This gear takes the power from a 1.5 kW motor's shaft into the first stage of a gearbox. All positions are from the shaft's nose.

- Mating wheel: 52 teeth, normal module 1.5, 20° pressure angle, 21.5° left-hand helix, on a parallel axis 54 mm away. It lies from 2 to 17 mm ahead of the nose.
- Speeds: motor 1,435 rpm, wheel 414 rpm, in either direction.
- Torque: 10.0 N m continuous, 20 N m at the start.
- Socket in the shaft: 16 mm bore, 41 mm deep, then a 12 mm hole down to 55 mm.
- A ball bearing sits on the shaft's outside from 8 to 23 mm behind the nose. Its 25 mm journal must not be swollen.
- On assembly the gear passes through a 45 mm hole.
- It runs in oil splash, two shifts a day.
- Yearly need: 3,000.

The speeds fix the teeth: 52 × 414 / 1,435 = 15, with a right-hand helix. The pitch circle is 24.2 mm, so the tooth force is 10.0 / 0.0121 = 826 N and the thrust 826 × tan 21.5° = 325 N.

I choose 31CrMoV9, turned from bar, hobbed to size and nitrided. Nitriding leaves the teeth true enough to need no grinding.

The toothed part is 18 mm wide, against the wheel's 15. It stands out 1 mm in front and 2 mm behind, so its 0.8 mm tip chamfers lie outside the mesh.

Two ground lands of 16.02 mm centre the shank in its socket. Between them it is waisted to 15.6 mm, from 6.5 to 25 mm behind the nose. That clears the bore under the whole bearing, so the press fit can't swell the journal.

A knurled stub, 12.05 mm across, cuts its own splines in the 12 mm hole and drives the pinion. Even if it carries all the starting torque, its shear is 16 × 20,000 / (π × 12³) = 59 N/mm².

The model, in CadQuery:

```python
"""Rotor pinion. Its shank is pressed into the rotor shaft: two lands centre it, and a knurl drives it. z = 0 is the toothed end."""

import math
import cadquery as cq

RELIEF_W, RELIEF_DEPTH, RELIEF_R = 2.5, 0.3, 0.5  # the undercut at each ground shoulder, after DIN 509 E
CENTRE_D, CENTRE_ANGLE = 6, 60  # shafts are turned and ground between centres
PRESSURE_ANGLE = 20
TIP_CHAMFER = 0.8
BACKLASH = 0.06  # off each tooth. In place of being quenched and ground, the teeth are hobbed to size and nitrided, which leaves them true
FIRST_MODULE = 1.5
HELIX = 21.5
ROTOR_TEETH = 15
ROTOR_PINION_W = 18
SHANK_D = 16
SHANK_FIT = 0.02
SHANK_L = 38
SHANK_WAIST_D, SHANK_WAIST = 15.6, (6.5, 25)  # under the rotor's bearing, so that the shank doesn't swell its journal
STUB_D = 12
STUB_FIT = 0.05
STUB_L = 14


def tan(degrees):
    return math.tan(math.radians(degrees))


def polar(radius, degrees):
    return radius * math.cos(math.radians(degrees)), radius * math.sin(math.radians(degrees))


def pitch_radius(module, teeth, helix):
    return module * teeth / 2 / math.cos(math.radians(helix))


def tip_radius(module, teeth, helix):
    return pitch_radius(module, teeth, helix) + module


def tooth_gap(module, teeth, end, helix):
    """What the hob takes from a gear's blank between two teeth, from before z = 0 to end. A negative helix is left-handed."""
    pitch, start = pitch_radius(module, teeth, helix), -1
    root = tip_radius(module, teeth, helix) - 2.25 * module
    tip = tip_radius(module, teeth, helix) + 0.1 * module
    turn = math.degrees(tan(helix) / pitch)

    # involute flanks in the plane square to the axis, radial below the base circle
    pressure = math.atan(tan(PRESSURE_ANGLE) / math.cos(math.radians(helix)))
    base = pitch * math.cos(pressure)
    at_base = math.pi / 2 / teeth - BACKLASH / 2 / pitch + math.tan(pressure) - pressure
    last = math.sqrt((tip / base) ** 2 - 1)
    rolls = [last * (k / 5) ** 0.75 for k in range(6)]
    flank = [(base * math.hypot(1, roll), math.degrees(at_base - roll + math.atan(roll))) for roll in rolls]
    step, foot = 360 / teeth, flank[0][1]
    falling = [polar(radius, half) for radius, half in flank]
    rising = [polar(radius, step - half) for radius, half in flank]

    return (
        cq.Workplane("XY", origin=(0, 0, start))
        .moveTo(*polar(root, foot))
        .lineTo(*falling[0])
        .spline(falling[1:], includeCurrent=True)
        .threePointArc(polar(tip, step / 2), rising[-1])
        .spline(rising[-2::-1], includeCurrent=True)
        .lineTo(*polar(root, step - foot))
        .threePointArc(polar(root, step / 2), polar(root, foot))
        .close()
        .twistExtrude(end - start, turn * (end - start))
        .rotate((0, 0, 0), (0, 0, 1), turn * start)
    )


def rotor_pinion_blank():
    r, tip, end = (SHANK_D + SHANK_FIT) / 2, tip_radius(FIRST_MODULE, ROTOR_TEETH, HELIX), ROTOR_PINION_W + SHANK_L
    waist, stub, length = SHANK_WAIST_D / 2, (STUB_D + STUB_FIT) / 2, end + STUB_L
    waist_at, waist_end = (ROTOR_PINION_W + z for z in SHANK_WAIST)
    floor, ramp = r - RELIEF_DEPTH, RELIEF_DEPTH / tan(15)
    centre_depth = CENTRE_D / 2 / tan(CENTRE_ANGLE / 2)
    return (
        cq.Workplane("XZ")
        .moveTo(0, centre_depth)
        .lineTo(CENTRE_D / 2, 0)
        .lineTo(tip - TIP_CHAMFER, 0)
        .lineTo(tip, TIP_CHAMFER)
        .lineTo(tip, ROTOR_PINION_W - TIP_CHAMFER)
        .lineTo(tip - TIP_CHAMFER, ROTOR_PINION_W)
        .lineTo(floor + RELIEF_R, ROTOR_PINION_W)
        .tangentArcPoint((-RELIEF_R, RELIEF_R))
        .lineTo(floor, ROTOR_PINION_W + RELIEF_W - ramp)
        .lineTo(r, ROTOR_PINION_W + RELIEF_W)
        .lineTo(r, waist_at)
        .lineTo(waist, waist_at + 1)
        .lineTo(waist, waist_end - 1)
        .lineTo(r, waist_end)
        .lineTo(r, end - 1.5)
        .lineTo(r - 0.5, end)
        .lineTo(stub + RELIEF_R, end)
        .tangentArcPoint((-RELIEF_R, RELIEF_R))
        .lineTo(stub, length - 1)
        .lineTo(stub - 0.5, length)
        .lineTo(CENTRE_D / 2, length)
        .lineTo(0, length - centre_depth)
        .close()
        .revolve(360, (0, 0, 0), (0, 1, 0))
    )


pinion = rotor_pinion_blank()
gap = tooth_gap(FIRST_MODULE, ROTOR_TEETH, ROTOR_PINION_W + 1, HELIX)
for k in range(ROTOR_TEETH):
    pinion = pinion.cut(gap.rotate((0, 0, 0), (0, 0, 1), 360 * k / ROTOR_TEETH))

result = pinion
```
